Behind the front of a voltage stabilizer, an earthed steel tray comes within 5 mm of live copper links. The rule is 5.5 mm of air, or solid insulation between. Design that insulation for the tray's back.

Seen from behind and measured from the tray's middle, the flat back is 204 × 103 mm. One link runs across it from 68 mm left to 86 mm right, 34 to 36.5 mm up. Another hangs down at 76 to 88 mm left, from 36.5 mm up to 17 mm down.

Keep clear of the display board, which is fixed to the tray: 36 mm to each side, from 27 mm up to 29 mm down. It has to come off for service. An earth stud with a 9 mm washer stands 50 mm left and 40 mm down, and needs bare access. The links carry up to 259 V, with 4 kV impulses. Nothing rubs on the part. We make 1,200 stabilizers a year, with one each.

Air alone falls 0.5 mm short here, so a sheet of solid insulation goes on the steel. Self-adhesive polycarbonate film of flame-retardant grade, 0.5 mm thick, takes up little of the gap and needs no fixings near live metal. A steel-rule die cuts it in one stroke.

The film is 200 × 82 mm and reaches from 32 mm below the tray's middle to 50 mm above it. It stays on the flat, 2 mm short of the bends at each end. Below the hanging link it runs on for 15 mm, and it stops above the earth stud's washer.

A notch 76 mm wide and 60 mm high, open at the bottom, clears the display board by 2 mm at each side and 1 mm on top. The strip left above it is 22 mm high and covers the cross link. From that link round the notch's edge to bare steel is √(6² + 5²) = 7.8 mm, more than the 5.5 mm required. Corners are rounded to 3 mm.

The part in OpenSCAD (millimetres):

```openscad
// Recess liner. Insulates the back of the tray from the live links; the notch clears the display.
// Seen from behind, with y up. The origin is the middle of the film, 9 mm above the tray's middle; z = 0 lies on the steel.

$fn = 96;

LINER = [200, 82];
LINER_NOTCH = [76, 60];
LINER_T = 0.5;
LINER_R = 3;

eps = 0.01;

module liner_outline() {
    difference() {
        square(LINER, center = true);
        translate([-LINER_NOTCH[0] / 2, -LINER[1] / 2 - eps])
            square([LINER_NOTCH[0], LINER_NOTCH[1] + eps]);
    }
}

// Rounds inner and outer corners alike
module fillet_all(r) {
    offset(r = r) offset(r = -2 * r) offset(delta = r) children();
}

module liner() {
    linear_extrude(height = LINER_T)
        fillet_all(LINER_R) liner_outline();
}

liner();
```
